At each end of a warehouse robot's base, a level plate holds two castors and the equipment above them. The same part should fit front and rear. Origin: wheel axle's middle; x points to the robot's end.

Requirements:
- Welded to a cross wall at x 433 and to side plates whose inner faces are at y ±440.
- Stays inside a skirt of 738 mm radius about the origin, whose corners, of 164 mm inside radius, lead into sides at y ±448.
- Castors below at x 545, y ±365, each on four M10 screws, 56 × 80 mm apart. Each takes up to 2.2 kN, and its wheel trails 40 mm.
- M6 posts on top: front at x 620, y ±120; rear at x 585, y ±194.
- Rear contact bracket: M6 at x 574 and 630, y ±53.
- Scanner on top at x 685, held from below by M4 screws at y ±30.
- Wires pass down near x 560, y 0.
- 1,000 a year, indoors.

The castors set the thickness. With its wheel trailing outward, a castor pushes up 152 mm from the cross wall. The load spreads at about 45° toward the middle, but the plate's side is only 75 mm away, so it takes 152 + 75 = 227 mm of the wall. There 12 mm of S235 sees 2,200 × 152 / (227 × 12² / 6) = 61 MPa, about a quarter of its yield strength, and the M10 screws get more than a diameter of thread.

The plate is laser cut, then drilled and tapped in a jig. Its straight edge meets the cross wall, and its sides end at y ±440 to weld against the side plates. The front is an arc of 730 mm radius, 8 mm inside the skirt, and corners of 160 mm radius keep at least that gap to the skirt's corners.

Front and rear patterns do not collide, so every plate carries both. The scanner's two holes are plain, as its screws come from below. A 50 mm hole takes the wires.

CAD program (FreeCAD, mm):

```python
"""Nose plate. z starts at its underside, 10 mm above the wheel axle. The rear patterns are listed with negative x, and turned outward when they are cut."""

import math
import FreeCAD as App
import Part
from FreeCAD import Vector

SIDES = (1, -1)  # left, then right
CLEAR = {2: 2.4, 3: 3.4, 4: 4.5, 5: 5.5, 6: 6.6, 8: 9, 10: 11, 12: 13.5}  # ISO 273 medium
HALF, NOSE_R, CORNER_R = 450, 740, 170
CORNER_ANGLE = math.asin((HALF - CORNER_R) / (NOSE_R - CORNER_R))
DOCK_LEG = (-642, -562)
DOCK_TOE = 42
FRAME_X = 433
FRAME_Y = 440
NOSE_T = 12
CASTOR_X = 545
CASTOR_Y = 365
CASTOR_HOLES = (28, 40)
TRAY_Y = 205
NOSE_HOLE_X = 560
SCANNER_X = 685


def both(points):
    return [(x, s * y) for s in SIDES for x, y in points]


def corners(dx, dy, x=0, y=0):
    return [(x + a * dx, y + b * dy) for a in SIDES for b in SIDES]


def pierce(points, d):
    """Cutters for round holes through the plate."""
    return [Part.makeCylinder(d / 2, NOSE_T + 2, Vector(x, y, -1)) for x, y in points]


def nose(inset):
    """The three arcs of one end of the base, set in from its outline by inset."""
    reach, r = NOSE_R - inset, CORNER_R - inset
    x, y = (NOSE_R - CORNER_R) * math.cos(CORNER_ANGLE), HALF - CORNER_R
    middle = (CORNER_ANGLE + math.pi / 2) / 2
    left = [
        Vector(reach * math.cos(CORNER_ANGLE), reach * math.sin(CORNER_ANGLE), 0),
        Vector(x + r * math.cos(middle), y + r * math.sin(middle), 0),
        Vector(x, y + r, 0),
    ]
    right = [Vector(p.x, -p.y, 0) for p in reversed(left)]
    return [
        Part.Arc(*right).toShape(),
        Part.Arc(right[-1], Vector(reach, 0, 0), left[0]).toShape(),
        Part.Arc(*left).toShape(),
    ], right[0], left[-1]


NOSE_POSTS = both([(620, 120)])
HUMP_POSTS = both([(-585, TRAY_Y - 11)])
DOCK_SCREWS = both([(x + s * 12, DOCK_TOE + 11) for x, s in zip(DOCK_LEG, SIDES)])
CASTOR_SCREWS = [p for s in SIDES for p in corners(*CASTOR_HOLES, CASTOR_X, s * CASTOR_Y)]
SCANNER_SCREWS = both([(0, 30)])

arcs, start, end = nose(HALF - FRAME_Y)
frame = Part.makePolygon([end, Vector(FRAME_X, FRAME_Y, 0), Vector(FRAME_X, -FRAME_Y, 0), start])
plate = Part.Face(Part.Wire(arcs + frame.Edges)).extrude(Vector(0, 0, NOSE_T))

holes = pierce(CASTOR_SCREWS, 10)
holes += pierce(NOSE_POSTS + [(-x, y) for x, y in HUMP_POSTS + DOCK_SCREWS], 6)
holes += pierce([(SCANNER_X + x, y) for x, y in SCANNER_SCREWS], CLEAR[4])
holes += pierce([(NOSE_HOLE_X, 0)], 50)

result = plate.cut(holes)
Part.show(result)
```
